Pupils must not reach the lithium cell in their robot car. An open plastic tray holds it, and this part closes the tray. Datum: the middle of the tray's rim, y to the rear, in mm.

1. The rim measures 44.5 × 57.5 outside, with 2.5 corner radii and a 1.5 wall.
2. Round bosses of 4.8 diameter stand at y ±30, each with a 1.8 pilot hole, 7.3 deep.
3. The cell's top lies 1 below the rim and may swell up to it.
4. Two 1.4 leads pass the rear wall at x 15, in a notch 3 wide and 1.3 deep. They must be held there against a tug.
5. Solder tails hang 8 above the rim, and the closed case slides out beneath them.
6. It opens only with a tool, and must not feed a flame.

10,000 a year are needed.

A flat plate, 1.5 mm thick, follows the rim and spreads to two ears over the bosses. Screws of 2.2 × 8 mm pass its 2.4 mm holes and reach 6.5 mm into the pilots. With their 1.8 mm heads the closed case stands 3.3 mm above the rim, well under the solder tails.

The screws hold only the ends, so a lip keeps the long sides in line. It is 1 mm deep and 1 mm wide and sits 0.1 mm inside the tray's wall. It runs only round the edge; the middle stays flat and leaves the cell its room to swell.

The lip is broken for 5.6 mm at the leads. There the lid's flat face presses them into the notch, which is 0.1 mm shallower than they are thick. That alone doesn't hold them against a tug: 15 mm from the screw the lid gives like a cantilever, and even with 30 mm of its width at work (ABS, 2300 MPa) it springs 17 N per mm, so it presses with 1.7 N at most and, at a friction of 0.5 on both faces, holds about 1.7 N, where a pupil easily pulls 10 N. So the leads, insulated with PVC, carry a stop just inside the wall: a flame-retardant, glue-lined heat-shrink sleeve round both, 3 mm long and about 1 mm thick once shrunk. About 4.8 mm wide and 3.4 mm high, it fits the break in the lip and the 4.2 mm of room above the protection board, where the head of a cable tie, about 4.5 mm, wouldn't, and it can't follow the leads through the notch. Its glue grips 7.2 mm round the pair, 22 mm² in all, so 10 N load it with 0.5 MPa, and hot-melt glue holds about 1 MPa on PVC. The cell must be ordered with the sleeve, which the model still lacks, already on its leads, shrunk before they are soldered, because the hot air would harm the cell. In the notch the leads lie level with the rim, so just inside the wall they dip 1 mm, which brings the sleeve under the lid. The sleeve is laid against the wall with the leads slack behind it, so a tug ends at the wall and not at the cell's joints.

It is moulded in flame-retardant ABS. The mould parts at the face that lies on the rim, with no side cores.

CAD program (CadQuery, mm):

```python
"""Cell lid. z = 0 lies on the tray's rim; the lip goes inside its wall."""

import math
import cadquery as cq

DRAFT = 1
PLAY = 0.2
TAPPING_CLEAR = 2.4
LEAD = 1.4
CELL_W = 40
CELL_L = 51.5
CELL_T = 10
CELL_SIDE, CELL_REAR, CELL_SWELL = 0.5, 2, 1  # room beside the cell, behind its protection board, and above it
TAPE_T = 0.5
PACK_WALL = 1.5
PACK_R = 2.5
PACK_LIP = 1
PACK_W, PACK_L = CELL_W + 2 * (CELL_SIDE + PACK_WALL), CELL_L + CELL_SIDE + CELL_REAR + 2 * PACK_WALL  # at its floor
PACK_RIM = PACK_WALL + TAPE_T + CELL_T + CELL_SWELL
PACK_FLARE = PACK_RIM * math.tan(math.radians(DRAFT))
PACK_BOSS_D = 4.8
PACK_SCREWS = [(0, side * (PACK_L / 2 + 1.5)) for side in (-1, 1)]
PACK_LEAD_X = 15


def pack_plan(inset):
    """The case's outline at its rim, drawn in by inset."""
    return (
        cq.Sketch()
        .rect(PACK_W + 2 * (PACK_FLARE - inset), PACK_L + 2 * (PACK_FLARE - inset))
        .vertices()
        .fillet(max(PACK_R - inset, 0.5))
    )


def pack_ears():
    """One slot from screw to screw; its round ends form the ears."""
    return cq.Workplane("XY").slot2D(2 * PACK_SCREWS[1][1] + PACK_BOSS_D, PACK_BOSS_D, 90)


lip = (
    cq.Workplane("XY")
    .placeSketch(pack_plan(PACK_WALL + PLAY / 2))
    .extrude(-PACK_LIP)
    .faces("<Z")
    .edges()
    .chamfer(0.3)
)
recess = cq.Workplane("XY").placeSketch(pack_plan(PACK_WALL + PLAY / 2 + PACK_LIP)).extrude(-PACK_LIP)
lead_gap = (
    cq.Workplane("XY")
    .center(PACK_LEAD_X, PACK_L / 2)
    .rect(4 * LEAD, 4 * PACK_WALL)
    .extrude(-PACK_LIP)
)
screw_holes = cq.Workplane("XY").pushPoints(PACK_SCREWS).circle(TAPPING_CLEAR / 2).extrude(PACK_WALL)

lid = (
    cq.Workplane("XY")
    .placeSketch(pack_plan(0))
    .extrude(PACK_WALL)
    .union(pack_ears().extrude(PACK_WALL))
    .union(lip)
    .cut(recess)
    .faces(">Z")
    .edges()
    .chamfer(0.4)
    .cut(lead_gap)  # lets the sleeve on the leads up to the tray's wall, which stops it
    .cut(screw_holes)
)

result = lid
```
